- Holds the middle of a pump diaphragm from the liquid side and passes the air's thrust to a central bolt.
- Thrust: 10.6 kN, spread over the plate and the rubber that pulls on its edge, about 200 times a minute.
- Datum: its face against the rubber, heights into the liquid.
- Rubber: 3 mm, clamped to 2.5, with a 5 mm round bead at radius 14.5. It bulges toward the liquid and must roll over this plate's edge from radius 45 without being cut.
- A metal spigot, 20 across, meets the datum face at the centre.
- Bolt: M10 with a 22 mm flange, bearing between heights 16 and 22. An O-ring 10 × 2 under the flange must keep liquid out.
- The chamber wall leaves 23 mm of height at radius 50 at the end of the stroke.
- Oil, sludge, dirty water.
- 10,000 a year.

All the thrust gathers at one bolt, so the plate works as a round cantilever and needs its depth at the hub. Ten ribs rise from 7 mm near the rim to 19.5 at a hub 20 mm high. The disc between them is only about 5 mm thick, which suits die casting in A380. I estimate 93 MPa at full thrust; a fatigue test has to confirm it.

The disc is 100 mm across with a 5 mm radius on the rubber side, so the flat ends at radius 45, just where the diaphragm starts to roll. A groove 0.75 mm deep takes the bead. The face squeezes the rubber inside radius 24 and falls back 0.25 mm outside it.

The bolt's flange bears on the hub's top. A recess there, 1.55 mm deep, squeezes the 2 mm O-ring by 22%. The rim's 8 mm lip stiffens the edge, and a flat pad on it takes the gate.

The model, in CadQuery:

```python
"""Outer plate."""

import cadquery as cq

RIM_R = 115
RUBBER_T = 3
RUBBER_FIT = 2.5
BEAD_D = 5
DISC_R = 50
LAND_R = 24
OUTER_H = 20
OUTER_LIP = 8
EDGE_R = 5
HUB_BEAD_R = 14.5
BEAD_DEPTH = 0.75
RELIEF = (RUBBER_T - RUBBER_FIT) / 2
GATE_W, GATE_T = 10, 2  # a flat pad on the rim takes the gate, clear of the face that seals on the rubber
SHAFT_BOLT = 10
BOLT_RING = (2, 1.55)


def outline(*corners):
    """A polygon; a third number rounds that corner."""
    points = [c[:2] for c in corners]
    s = cq.Sketch().polygon(points + points[:1])
    for c in corners:
        if len(c) == 3:
            s = s.vertices(cq.selectors.NearestToPointSelector((c[0], c[1], 0))).fillet(c[2]).reset()
    return s


def turned(*corners):
    """A round body about the x axis, from corners (along, radius)."""
    return cq.Workplane("XY").placeSketch(outline(*corners)).revolve(360, (0, 0, 0), (1, 0, 0))


def rib(corners, root, tip):
    """A rib in the xy plane, from its outline (x, y); it thins from root to tip, each (x, thickness)."""
    taper = (
        cq.Workplane("XZ")
        .polyline([(root[0], -root[1] / 2), (tip[0], -tip[1] / 2), (tip[0], tip[1] / 2), (root[0], root[1] / 2)])
        .close()
        .extrude(-2 * RIM_R)
    )
    return (
        cq.Workplane("XY")
        .placeSketch(outline(*corners))
        .extrude(root[1], both=True)
        .intersect(taper)
        .edges()
        .filter(lambda e: e.startPoint().z * e.endPoint().z > 0 and abs(e.Center().x - root[0]) > 0.1)
        .fillet(0.38 * tip[1])
    )


def hub_groove(way):
    """The corners of a plate's groove for the diaphragm's centre bead."""
    return [(way * x, HUB_BEAD_R + s * (BEAD_D - x) / 2) for x, s in ((0, -1), (BEAD_DEPTH, -1), (BEAD_DEPTH, 1), (0, 1))]


def gate_pad(x):
    return cq.Workplane("XY").box(GATE_T, 2, GATE_W).translate((x + GATE_T / 2, DISC_R - 0.8, 0))


def make_outer_plate():
    """Ribbed, for the whole thrust of 10.6 kN when the outlet is open; the bolt's O-ring lies in its hub."""
    r, floor = SHAFT_BOLT / 2, OUTER_H - BOLT_RING[1]
    plate = turned((0, r + 0.7), *hub_groove(1), (0, LAND_R), (RELIEF, LAND_R + 2), (RELIEF, DISC_R, EDGE_R), (OUTER_LIP, DISC_R), (OUTER_LIP, DISC_R - 3, 0.5),
                   (5, DISC_R - 4, 1), (6, 12.8, 1.5), (OUTER_H, 12.3), (OUTER_H, r + 2.7), (floor, r + 2.6), (floor, r + 0.25))
    one_rib = rib([(3, 10), (3, DISC_R - 1.5), (7, DISC_R - 2), (OUTER_H - 0.5, 17, 6), (OUTER_H - 0.5, 10)], (3, 5.2), (OUTER_H, 4.2))
    for a in range(0, 360, 36):
        plate = plate.union(one_rib.rotate((0, 0, 0), (1, 0, 0), a))
    return plate.union(gate_pad(OUTER_LIP - GATE_T))


result = make_outer_plate()
```
